- Winding shaft of a toy's spring motor. Datum: middle of the frame, plus towards the key.
- Frame plates: inner faces at ±6.5 mm, 0.5 mm thick; holes 3.0 mm on the key side, 4.1 mm opposite.
- Spring strip 5.5 × 0.25 mm, from -6.4 to -0.9 mm, with a straight 5 mm inner end; it needs a 6 mm core and slides in from the minus side.
- Ratchet disc: 0.3 mm thick, 4.35 mm square hole, back face at -0.5 mm. It must turn with the shaft.
- Main wheel: 4.3 mm bore, from 0.3 to 0.9 mm, turns freely.
- Retaining ring: 3.62 mm bore, 1.0 mm long, pressed on beside the wheel.
- A moving leg reaches out to 12.1 mm; the key must stay outside it. The toy's wall is at 18.4 mm.
- Key socket: 2.5 mm square.
- Torque: 74 N mm from the spring, 250 N mm from a forced key.
- 50,000 a year.

Everything except the spring goes on from the key end, so the diameters fall that way: 6.0 mm core, 4.3 mm square for the disc, 4.2 mm for the wheel, 3.7 mm for the ring, then 3.5 and 2.9 mm. Each piece stops at a shoulder. The wheel has 0.7 mm for its 0.6 mm thickness, so it turns freely.

A slit 0.8 mm wide runs in from the far end to -0.9 mm. The spring's straight end slides in sideways and lies right across the core, so it stays in even when the spring is slack. A small cone leads the coil on.

The key's square is 2.4 mm and starts at 12.8 mm. Its root stops the key 0.7 mm outside the leg. It ends at 17.5 mm, inside the wall. Taken as a 2.4 mm round, a forced key stresses it to 16 × 250/(π × 2.4³) = 92 MPa, which soft steel carries.

Steps and squares are headed from wire, and only the slit is sawn.

The model, in CadQuery:

```python
"""Arbor. A slit core for the spring's tang, a square for the ratchet disc, seats for main wheel and ring, and a square for the key."""

import cadquery as cq

STEEL = 0.5  # frame and arm plates
WHEEL_T = 0.6  # stamped wheels
PLAY = 0.1  # a shaft in its hole; each side of a tab in its slot
POINT = 0.5
FRAME_IN = 6.5  # half the room between the plates
FRAME_OUT = FRAME_IN + STEEL
THRUST_X = FRAME_IN - PLAY  # where the shoulders of the shafts stand
ARBOR_D, CORE_D, KEY_SQUARE, RATCHET_SQUARE, SQUARE_R = 2.9, 6.0, 2.4, 4.3, 0.65
MAIN_SEAT_D, RING_SEAT_D, ARBOR_BODY_D, ARBOR_PIVOT_D = 4.2, 3.7, 3.5, 4.0
KEY_END, KEY_ROOT, CORE_TO, MAIN_X = 17.5, 12.8, -0.5, 0.3  # the square's root stops the key outside the right leg's flanges
RATCHET_SEAT_END, RING_X = MAIN_X - PLAY / 2, MAIN_X + WHEEL_T + PLAY / 2
SLIT_W, SLIT_FLOOR = 0.8, -0.9  # sawn in from the far end, right across the core
ARBOR_END = 7.4
SEAT_L = 1.3


def stepped(start, steps, points=(POINT, POINT), leads=()):
    """Half section (r, z) of a headed shaft from start. A step is (diameter, where it ends); both ends are pointed,
    and the steps numbered in leads begin with a chamfer."""
    side = []
    for k, (d, end) in enumerate(steps):
        side += [(d / 2 - POINT, start), (d / 2, start + POINT)] if k in leads else [(d / 2, start)]
        side.append((d / 2, start := end))
    (first, low), (last, high) = side[0], side[-1]
    return [(0, low), (first - points[0], low), (first, low + points[0]), *side[1:-1], (last, high - points[1]), (last - points[1], high), (0, high)]


def turned(outline):
    return cq.Workplane("XZ").polyline(outline).close().revolve(360, (0, 0, 0), (0, 1, 0))


def arbor_outline():
    """Before the squares and the slit are formed. A cone leads the spring's eye onto the core."""
    return stepped(-ARBOR_END, [(ARBOR_PIVOT_D, -THRUST_X), (CORE_D, CORE_TO), (MAIN_SEAT_D, RING_X),
                                (RING_SEAT_D, RING_X + SEAT_L), (ARBOR_BODY_D, THRUST_X), (ARBOR_D, KEY_END)], (ARBOR_END - FRAME_OUT, POINT), leads=[1])


def square_bar(size, start, end):
    """A square with rounded corners, from start to end along the shaft."""
    return cq.Workplane("XY", origin=(0, 0, start)).rect(size, size).extrude(end - start).edges("|Z").fillet(SQUARE_R)


key_waste = (
    cq.Workplane("XY", origin=(0, 0, KEY_ROOT))
    .circle(CORE_D)
    .extrude(KEY_END - KEY_ROOT)
    .cut(square_bar(KEY_SQUARE, KEY_ROOT, KEY_END))
)
slit = cq.Workplane("XY", origin=(0, 0, -ARBOR_END)).rect(2 * CORE_D, SLIT_W).extrude(SLIT_FLOOR + ARBOR_END)

result = (
    turned(arbor_outline())
    .union(square_bar(RATCHET_SQUARE, CORE_TO, RATCHET_SEAT_END))
    .cut(key_waste)
    .cut(slit)
)
```
